The shoulder of a manipulator stands on top of its mast. This piece joins the two. Datum: mast axis, angles from the normal of one mast face.

- Below: a mast 177.8 mm square, 9.5 mm wall, 1.3 m long.
- Above: the shoulder spindle's foot, 260 mm across, with a 99.94 mm spigot 6 mm long, on 1 mm shims at its screws.
- Twelve M12 screws hold the foot, on a 220 mm circle at 33°, 45° and 57° in each quarter. They reach 21 mm below the shims.
- Twelve other M12 screws, heads 18 mm across, and their driver must pass upward on a 226 mm circle, at −104°, −86° and −68° and every 90° on.
- Bending moment 9.3 kNm, any direction.
- Twelve a year, indoors.

A moment of 9.3 kNm must pass from a round foot into a square tube. The cap is a ring of S355, 260 mm across like the foot and 25.4 mm thick, which gives the M12 screws their full 21 mm of thread. The hardest-worked screw pulls 4 × 9.3 kNm / (12 × 220 mm) = 14 kN. All twelve lie over or close to the tube's corners, so the ring hardly bends between them.

It is cut from plate, finished on the lathe and only then welded on, because a 1.3 m mast is awkward to machine. Welding moves it a little, so the recess is 100.5 mm wide, half a millimetre over the spigot, and 8 mm deep. Shims square the foot.

Threads and holes are made after welding, through a drill plate. The twelve 19 mm holes for the passing screws fall outside the mast's faces. A 50 mm bore goes through the middle.

The model, in OpenSCAD:

```openscad
// Mast cap.

$fn = 96;

T25 = 25.4;
SEAT_PLAY = 0.5;  // round a pilot, in a seat that is finished before welding
SWING_POSE = -86;
CAP_BORE = 50;
SHOULDER_PCD = 226;
SHOULDER_SCREWS = [-18, 0, 18];  // their angles in each quarter
SHOULDER_FOOT = 260;
SHOULDER_PILOT = 100;
PILOT_H = 6;
SPIGOT_ROOM = 2;
SHOULDER_FOOT_SCREW = 12;
SHOULDER_FOOT_PCD = SHOULDER_PCD - 6;
SHOULDER_FOOT_SCREWS = [33, 45, 57];
KEY_HOLE = 19;  // the housing's screws and their driver pass up through them, beside the mast
CHAMFER = 1;
eps = 0.01;

module quartered(pcd, angles, start = 0) {
    for (k = [0:3], angle = angles)
        rotate([0, 0, start + angle + 90 * k])
            translate([pcd / 2, 0, 0])
                children();
}

module hole(diameter) {
    translate([0, 0, -eps])
        cylinder(d = diameter, h = T25 + 2 * eps);
}

module blank() {
    floor_z = T25 - PILOT_H - SPIGOT_ROOM;
    recess = (SHOULDER_PILOT + SEAT_PLAY) / 2;
    rim = SHOULDER_FOOT / 2;

    rotate_extrude($fn = 360)
        polygon([
            [CAP_BORE / 2, 0],
            [rim - CHAMFER, 0],
            [rim, CHAMFER],
            [rim, T25 - CHAMFER],
            [rim - CHAMFER, T25],
            [recess + CHAMFER, T25],
            [recess, T25 - CHAMFER],
            [recess, floor_z],
            [CAP_BORE / 2, floor_z]
        ]);
}

module mast_cap() {
    difference() {
        blank();
        quartered(SHOULDER_FOOT_PCD, SHOULDER_FOOT_SCREWS)
            hole(SHOULDER_FOOT_SCREW);
        quartered(SHOULDER_PCD, SHOULDER_SCREWS, SWING_POSE)
            hole(KEY_HOLE);
    }
}

mast_cap();
```
